Needed: the output shaft of a prosthetic finger's knuckle, 250 a year. It takes torque from a worm wheel and passes it to two side plates that carry the finger. Measured along the axis from the finger's middle, the wheel's 4.5 mm bore spans -3.0 to 2.2. Brass cheeks with 4.5 mm bores span -5.2 to -3.1 and 2.3 to 3.9. The plates lie between 5.39 and 6.3 on both sides and must not turn on the shaft. An M1.6 countersunk screw comes in from each side and holds a shell against the plate.

A 1.5 mm coiled pin through the middle keys the wheel and shears at 4.3 N m. It lies at 45° to the sides of the plates' square holes, so that it passes through two wheel teeth that never mesh. Everything else must survive 4.3 N m. A carried bag gives 1.64 N m. The joint is greased and open to dust.

The shaft must outlast the pin, so 4.3 N m is the design torque, half of it to each plate. The squared ends are weakest: 2,150 / (0.208 × 3.17³) = 325 MPa in shear, and about 5% more with the screw's hole. Tempered 42CrMo4 carries that; blackening gives light rust protection under the grease.

A squared end passes torque to a thin plate without a key. The largest square in this round is 4.47 / √2 = 3.16 mm, so the ends are milled to 3.17 mm and the corners just keep the full diameter. The plates press onto them.

The shaft is 12.5 mm long and ends 0.05 mm inside each plate's outer face. The screws then clamp the plate and don't bottom on the shaft. M1.6 threads run 3.3 mm deep from both ends, well clear of the cross hole at the middle.

It is turned and tapped first, then drilled, and the squares are milled last.

CAD program (CadQuery, mm):

```python
"""Knuckle shaft."""

import cadquery as cq

LEAD_IN = 0.3
SHAFT_D = 4.5
SQUARE_SIZE = 3.17
SHAFT_PLAY = 0.03
CROSS_PIN_D = 1.5
SHEAR_PIN_ANGLE = 45
SMALL_TAP, SMALL_DRILL = 3.3, 4                                  # depths of the M1.6 holes
SHEET_T = 0.91
SHELL_IN = 6.3
PLATE_IN = SHELL_IN - SHEET_T


def turned(*corners):
    """Revolves a profile of (diameter, z) about Z."""
    return (
        cq.Workplane("XZ")
        .polyline([(d / 2, z) for d, z in corners])
        .close()
        .revolve(360, (0, 0, 0), (0, 1, 0))
    )


def drilled(d, top, depth):
    """A blind hole that ends in the drill's point."""
    return turned((0, top), (d, top), (d, top - depth), (0, top - depth - 0.3 * d))


def both_ends(half):
    """A whole profile from its upper half."""
    return [(0, half[0][1]), *half, *[(d, -z) for d, z in half[::-1]], (0, -half[0][1])]


PIN_HALF = SHELL_IN - 0.05                # short of the shells, so that the screws clamp the side plates on the shoulders
SHAFT_PROFILE = [(SHAFT_D - 0.6, PIN_HALF), (SHAFT_D - SHAFT_PLAY, PIN_HALF - LEAD_IN)]

cross_pin = (
    cq.Workplane("YZ")
    .circle(CROSS_PIN_D / 2)
    .extrude(SHAFT_D, both=True)
    .rotate((0, 0, 0), (0, 0, 1), SHEAR_PIN_ANGLE)
)
around_square = (
    cq.Workplane("XY", origin=(0, 0, PLATE_IN))
    .rect(2 * SHAFT_D, 2 * SHAFT_D)
    .rect(SQUARE_SIZE, SQUARE_SIZE)
    .extrude(SHEET_T)
)
tap = drilled(1.6, PIN_HALF, SMALL_TAP)
drill = drilled(1.25, PIN_HALF, SMALL_DRILL)

shaft = turned(*both_ends(SHAFT_PROFILE)).cut(cross_pin)
for tool in (around_square, tap, drill):
    shaft = shaft.cut(tool).cut(tool.mirror("XY"))

result = shaft
```
